This shaft carries the bell and propeller of a motor that turns anticlockwise, seen from above, at up to 30,000 rpm. In mm above the lower bearing's underside, two bearings with 4 bores lie at 0 to 4 and 9.7 to 13.7. An O-ring, 1 thick, rests on the upper one and must be squeezed by about a fifth to preload both. The bell's hub, bored 5.5, lies from 16.7 to 19; on it sit a propeller hub 7.5 high, bored 5.1, and an M5 lock nut whose nylon ring ends at 32.7. The propeller pulls up with 12 N, and the nut must not work loose. The rotor must come out for service. Each aircraft has two such motors, so we need 3,000 a year.

Everything on this shaft is round and on one axis, so it is turned and its journal ground. Titanium grade 2 keeps the spinning mass low and does not rust; it will bend in a crash sooner than hardened steel.

The journal is 3.99 mm, a sliding fit, so the rotor draws out. A collar 7 mm across starts at 14.5 mm, which leaves 0.8 mm for the 1 mm O-ring. The nut clamps propeller and bell against that collar, so the drive torque passes through their faces and not through the journal.

The bell's seat is 5.53 mm, 0.03 mm tight. Above it a 5 mm stud takes a right-hand M5 thread, which propeller drag tightens on an anticlockwise rotor. It ends level with the nylon ring.

The lower end is tapped M2, 5 mm deep, for a screw and washer that hold the rotor down. The thrust there is 12 / 9.4 = 1.3 MPa in the shaft's wall and 12 / 2.07 = 5.8 MPa in the screw, both small. But on an anticlockwise rotor bearing drag on the washer tends to undo this screw, and if it comes out, bell and propeller fly off. So it goes in with medium-strength threadlocker, a thin coat on its thread only, to keep it out of the bearing. Titanium barely sets threadlocker, so the screw is first wetted with activator and left to dry, and the motor runs only once the threadlocker has set. After each service the thread is cleaned and the screw locked afresh in the same way.

The model, in build123d:

```python
"""Shaft. The nut clamps propeller and bell against the collar. z = 0 lies 0.5 below the lower bearing's underside."""

from build123d import *

COLUMN_H = 14.2
BEARING_BORE = 4
BEARING_W = 4
JOURNAL_D = BEARING_BORE - 0.01  # ground: the rotor slides out for service
Z_BEARINGS = (0.5, COLUMN_H - BEARING_W)
LEAD_IN = 0.3
SHAFT_PRESS = 0.03
Z_SEAT = 19.5
Z_DISH = 17.2
HUB_BORE = 5.5
COLLAR_D, Z_COLLAR = 7, COLUMN_H + 0.8  # squeezes the 1 mm O-ring by 20%
SHAFT_D = 5
Z_SHAFT_TOP = 33.2
END_TAP, END_DRILL = 5, 6.5  # M2 for the end screw, which goes in with activator and threadlocker


def turn_section(points):
    """Half the section (radius, z) of a round piece."""
    with BuildSketch(Plane.XZ) as section:
        Polygon(*points, align=None)
    return section.sketch


low, journal, seat, stud = Z_BEARINGS[0], JOURNAL_D / 2, (HUB_BORE + SHAFT_PRESS) / 2, SHAFT_D / 2
with BuildPart() as shaft:
    revolve(turn_section([(1, low), (journal - LEAD_IN, low), (journal, low + LEAD_IN), (journal, Z_COLLAR), (COLLAR_D / 2, Z_COLLAR), (COLLAR_D / 2, Z_DISH),
                          (seat, Z_DISH), (seat, Z_SEAT - 0.6), (stud, Z_SEAT - 0.15), (stud, Z_SHAFT_TOP - 0.5), (stud - 0.5, Z_SHAFT_TOP), (0, Z_SHAFT_TOP),
                          (0, low + END_DRILL + 0.5), (0.8, low + END_DRILL), (0.8, low + END_TAP), (1, low + END_TAP)]), Axis.Z)

result = shaft.part
```
